A locked cabinet door needs a catch on its inside that a sliding bolt can trap. Datum: the door's inner face, and the level of the bolt's lower end. With the door shut, the bolt is a hanging steel plate, 5 mm thick, whose front face is 51 mm behind the door. It moves sideways to free the catch, never up or down, so the catch must come in from below it. The bolt is 45 mm wide and overlaps the catch in its locked places. Someone may pull the handle with 750 N; at the catch, slightly nearer the hinge, that is 775 N. A rail's underside is 35 mm above the datum level. The part is fixed to the 2 mm steel door before painting. 400 a year.

The bolt stays at its height, so the catch passes beneath it and rises behind. That is a J in one plane, which a laser cuts from 4 mm S235. It is tumbled, welded to the door by its edge and coated with it.

The upper edge runs 3 mm below the bolt, as allowance for a door that hangs a little high. The nose begins 57 mm from the door, 1 mm behind the bolt's rear face, and rises 13 mm above its lower end.

The nose is also 13 mm deep. With 775 N at half its height, the moment at its root is 775 x 9.5 = 7.4 N m, and the stress is about 65 MPa. The arm deepens from about 21 mm at the nose to 37 mm at the door, where the pull also tries to peel the weld. A 1.5 mm radius eases the inner corner.

CAD program (build123d, mm):

```python
"""Cable door hook. Reaches under the cable door's bolt and rises behind it; origin on the door's inner face, level with the bolt's end."""

from build123d import *

SHEET = 2
MEMBER_DEEP = 30
PROUD = 22
HOOK_THICK = 4
BOLT_Y = (13.5, 18.5)
CABLE_BOLT_Y = MEMBER_DEEP + 1
CABLE_HOOK_CATCH = 13


def prism(sketch, start, end, along="z", mode=Mode.ADD):
    """Extrudes a sketch, whose two coordinates are the other two in the order x, y, z."""
    plane, way = {"x": (Plane.YZ.offset(start), (1, 0, 0)), "y": (Plane.XZ.offset(-start), (0, 1, 0)), "z": (Plane.XY.offset(start), (0, 0, 1))}[along]
    extrude(sketch.moved(plane.location), amount=end - start, dir=way, mode=mode)


def outline(points):
    """A closed outline; a third number rounds that corner."""
    area = sum(a[0] * b[1] - a[1] * b[0] for a, b in zip(points, [*points[1:], points[0]]))
    with BuildSketch() as sketch:
        Polygon(*[p[:2] for p in (points if area > 0 else points[::-1])], align=None)
        for x, y, radius in (p for p in points if len(p) > 2):
            fillet(sketch.vertices().sort_by_distance((x, y, 0))[0], radius)
    return sketch.sketch


behind = PROUD - SHEET + CABLE_BOLT_Y + BOLT_Y[1] - BOLT_Y[0] + 1
end = behind + CABLE_HOOK_CATCH
with BuildPart() as part:
    prism(outline([(0, -40), (end, -20, 5), (end, CABLE_HOOK_CATCH, 3), (behind, CABLE_HOOK_CATCH), (behind, -3, 1.5), (0, -3)]), -HOOK_THICK / 2, HOOK_THICK / 2, "x")

result = part.part
```
